A servomotor turns the column of a large robot through this pinion and a wheel on the reducer's input.

- Motor shaft: 32 mm diameter, 55 mm from its end to a 38 mm shoulder, with a key 10 x 8. The shoulder is flush with the motor's front face, which stands still from 39 mm diameter outward. An M12 screw and a 37 mm washer hold the pinion at the shaft's end.
- Wheel: module 3, 84 teeth, 20°, each tooth thinned by 0.04 mm. Its teeth stand 1 to 25 mm from the shaft's end.
- Centre distance 156 mm; it can come out 0.2 mm short.
- The pinion enters through a 76 mm hole.
- Torque 23 N m for long, 53 N m in a stop; up to 4,450 rpm, in oil.
- The works hobs gears but cannot grind flanks.
- 1,000 a year.

A centre distance of 156 at module 3 leaves 20 teeth, 66 mm over the tips, which pass the 76 mm hole. I make the teeth 26 wide, so they overlap the wheel by 1.5 mm at the shaft's end and by 0.5 mm toward the motor. Behind them a plain 50 mm hub runs up to the shaft's shoulder, 55.5 mm in all. At 55 the pinion would be no longer than the shaft itself, so the washer could seat on the shaft's end and leave the pinion loose endways; with 0.5 mm more, the washer clamps it against the shoulder. A 50 mm end would also touch the motor's front face and rub there, so the last 1 mm is turned down to a 37 mm nose, which bears on the shoulder alone and keeps the hub 1 mm clear of the motor. The keyway slits this nose and takes a tenth of its seat.

If the centres come 0.2 mm close, the mesh loses 2 x 0.2 x tan 20° = 0.15 mm of backlash. I thin each tooth by 0.16; with the wheel's 0.04 the mesh cannot jam.

The stop puts 53 / 0.03 = 1.8 kN on the teeth. With no flank grinding, I finish-hob tempered 42CrMo4 and induction-harden the skin, which distorts less than case-hardening. The keyway is broached 3.3 deep and leaves at least 6 mm of steel below the tooth roots. The 32 mm bore is ground last.

The part in FreeCAD (millimetres):

```python
"""A1 pinion."""

import math
import FreeCAD as App
import Part
from FreeCAD import Vector


def polar(radius, angle):
    return radius * math.cos(math.radians(angle)), radius * math.sin(math.radians(angle))


def evenly(count, start=0):
    return [start + 360 * k / count for k in range(count)]


MAIN_MOTOR_SHAFT, MAIN_MOTOR_SHAFT_LENGTH, MAIN_MOTOR_KEY = 32, 58, 10  # servo flange 174
KEYS = {4: (4, 2.5, 1.8), 5: (3, 1.9, 1.2), 10: (8, 5, 3.3)}  # DIN 6885 by width, 5 in the low form of its part 3: height, depth in the shaft, depth in the hub
A1_MODULE = 3
A1_PINION_TEETH = 20
A1_GEAR_WIDTH = 26
A1_BACKLASH = 0.16  # off each tooth of the A1 pinion, whose centre distance floats in the pilots of motor and reducer


def teeth_outline(module, teeth, low, backlash, addendum=1):
    """Involute teeth of 20 degrees, the first on +x."""
    pitch = module * teeth / 2
    base, root, tip = pitch * math.cos(math.radians(20)), pitch - 1.25 * module, pitch + addendum * module

    def place(r, angle):
        return Vector(*polar(r, angle), low)

    def half(r):
        rolled = [math.acos(min(base / radius, 1)) for radius in (pitch, r)]
        lag = [math.tan(a) - a for a in rolled]
        return math.degrees((math.pi * module / 2 - backlash) / (2 * pitch) + lag[0] - lag[1])

    def spline(points):
        curve = Part.BSplineCurve()
        curve.interpolate(points)
        return curve.toShape()

    radii = [root + (tip - root) * share for share in (0, 0.2, 0.4, 0.6, 0.8, 1)]
    edges = []
    for middle in evenly(teeth):
        rising = [place(r, middle - half(r)) for r in radii]
        falling = [place(r, middle + half(r)) for r in radii[::-1]]
        edges += [spline(rising),
                  Part.Arc(rising[-1], place(tip, middle), falling[0]).toShape(),
                  spline(falling),
                  Part.LineSegment(falling[-1], place(root, middle + 360 / teeth - half(root))).toShape()]
    return Part.Wire(edges)


def spur(module, teeth, low, high, backlash):
    return Part.Face(teeth_outline(module, teeth, low, backlash)).extrude(Vector(0, 0, high - low))


def tube(d, low, high):
    return Part.makeCylinder(d / 2, high - low, Vector(0, 0, low))


def chamfered_bore(d, length, edge=0.5):
    """The cutter for a through bore, chamfered at both ends."""
    r = d / 2
    points = [(0, 0), (0, length), (r + edge, length), (r, length - edge), (r, edge), (r + edge, 0), (0, 0)]
    profile = Part.Face(Part.makePolygon([Vector(x, 0, z) for x, z in points]))
    return profile.revolve(Vector(0, 0, 0), Vector(0, 0, 1), 360)


def keyway(bore, key, low, high):
    """The hub's keyway, on +x."""
    reach = bore / 2 + KEYS[key][2]
    return Part.makeBox(reach, key, high - low, Vector(0, -key / 2, low))


A1_PINION_HUB, A1_PINION_LENGTH = 50, MAIN_MOTOR_SHAFT_LENGTH - 3 + 0.5  # longer than the shaft up to its shoulder, so that the washer clamps it
A1_PINION_NOSE_D, A1_PINION_NOSE = 37, 1  # it bears on the shoulder alone, and keeps the hub off the motor's front face

part = spur(A1_MODULE, A1_PINION_TEETH, 0, A1_GEAR_WIDTH, A1_BACKLASH)
part = part.fuse(tube(A1_PINION_HUB, A1_GEAR_WIDTH, A1_PINION_LENGTH - A1_PINION_NOSE))
part = part.fuse(tube(A1_PINION_NOSE_D, A1_PINION_LENGTH - A1_PINION_NOSE, A1_PINION_LENGTH))
part = part.removeSplitter()
part = part.cut(chamfered_bore(MAIN_MOTOR_SHAFT, A1_PINION_LENGTH))
part = part.cut(keyway(MAIN_MOTOR_SHAFT, MAIN_MOTOR_KEY, 0, A1_PINION_LENGTH))

result = part.removeSplitter()
Part.show(result)
```
